This part closes the back of a spring balancer's drum, 150 times a year. The drum is 252 mm outside. Its back has a recess 218 mm across and 6 mm deep, and eight M6 threads on a 233 mm circle.

On the robot the piston hangs free inside. Before fitting, and whenever the balancer is taken off, the springs push the piston back against your part with 9.8 kN. The piston's flat back is 204 mm across.

To hang the balancer in, the fitter has to push the rod forward from behind by 5 mm or more, against roughly 10 kN. The rod's end is in the middle, level with the piston's back. Afterwards the opening is shut with an M12×1.5 screw plug. Expect dust and hose water.

The spring force sets the fastening. Shared by eight M6 screws, 9.8 kN is 1.2 kN each, which is little for them. The piston's rim presses at 204 mm, close inside the screws at 233 mm, so the plate hardly bends. Jacking the rod is harder on it: 10 kN in the middle gives about 200 MPa by estimate at the edge of the tapped hole, which is near mild steel's yield. That stays local. The plate as a whole gives way only at about 50 kN, so it bears the jacking.

I turn it from a sawn slice: a 252 mm disc, 10 mm thick, flush with the drum, and a step of 217.8 mm that stands 4 mm into the recess and centres it. The screw heads are sunk 6.5 mm, with 3.5 mm left beneath them.

For pushing the rod out I tap M12×1.5 through the middle, where the step makes the metal 14 mm thick. A long screw there bears on the rod's end and jacks it forward. The plug then uses the same thread, so no other opening is needed. Paint protects the outside, but the joint has no seal of its own and needs sealant against hose water.

The cover carries its own warning. Off the robot its screws hold back 9.8 kN. If someone undoes them once the eye at the rod's front is unscrewed, the springs drive cover and piston out over 155 mm, and both fly on from there. So I engrave the outside, in 8 mm letters between the plug and the screws: "SPRING LOADED 10 kN. HOLD COVER IN A PRESS BEFORE UNDOING SCREWS". The letters are 0.5 mm deep, so that the paint doesn't fill them, and stay about 24 mm from the middle, away from the highest jacking stress.

The model, in CadQuery:

```python
"""Drum cover. Off the robot the piston rests on it; a screw in its plug's thread jacks the rod out to meet the eye pin."""

import cadquery as cq

PLAY = 0.05  # four times this comes off the step's diameter
CLEARANCE = {3: 3.4, 4: 4.5, 5: 5.5, 6: 6.6, 8: 9, 10: 11, 12: 13.5, 16: 17.5, 20: 22, 24: 25}
COUNTERBORE = {4: 8, 5: 10, 6: 11, 8: 15, 10: 18, 12: 20, 16: 26, 20: 33, 24: 48}
DRUM_D = 252
DRUM_BORE = 214
DRUM_PCD = 233
DRUM_COVER_T = 10
WARNING = {"SPRING LOADED 10 kN.": 28, "HOLD COVER IN A PRESS": -28, "BEFORE UNDOING SCREWS": -44}  # each line's height above the plug's middle
LETTER_H, LETTER_DEPTH = 8, 0.5


def engraved(body, plane, text, height, depth):
    """A line of letters cut into a face, with its middle on the plane's origin; height is that of a capital."""
    letters = (
        cq.Workplane(plane)
        .workplane(offset=-depth)
        .text(text, height / 0.72, 2 * depth, combine=False, font="Arial")  # a capital is 0.72 of the font's size
    )
    return body.cut(letters)


pilot = DRUM_BORE + 4 - 4 * PLAY
step = cq.Workplane("XY", origin=(0, 0, -4)).circle(pilot / 2).extrude(4).faces("<Z").edges().chamfer(1)
cover = (
    cq.Workplane("XY")
    .circle(DRUM_D / 2)
    .extrude(DRUM_COVER_T)
    .faces(">Z")
    .edges()
    .chamfer(2)
    .faces("<Z")
    .edges()
    .chamfer(0.5)
    .union(step)
)
cover = (
    cover.faces(">Z")
    .workplane(origin=(0, 0, DRUM_COVER_T))
    .polarArray(DRUM_PCD / 2, 22.5, 360, 8)
    .cboreHole(CLEARANCE[6], COUNTERBORE[6], 6.5)
)
cover = cover.faces(">Z").workplane(origin=(0, 0, DRUM_COVER_T)).hole(12)
for text, height in WARNING.items():  # turned to read upright on the robot
    line = cq.Plane(origin=(0, -height, DRUM_COVER_T), xDir=(-1, 0, 0), normal=(0, 0, 1))
    cover = engraved(cover, line, text, LETTER_H, LETTER_DEPTH)

result = cover
```
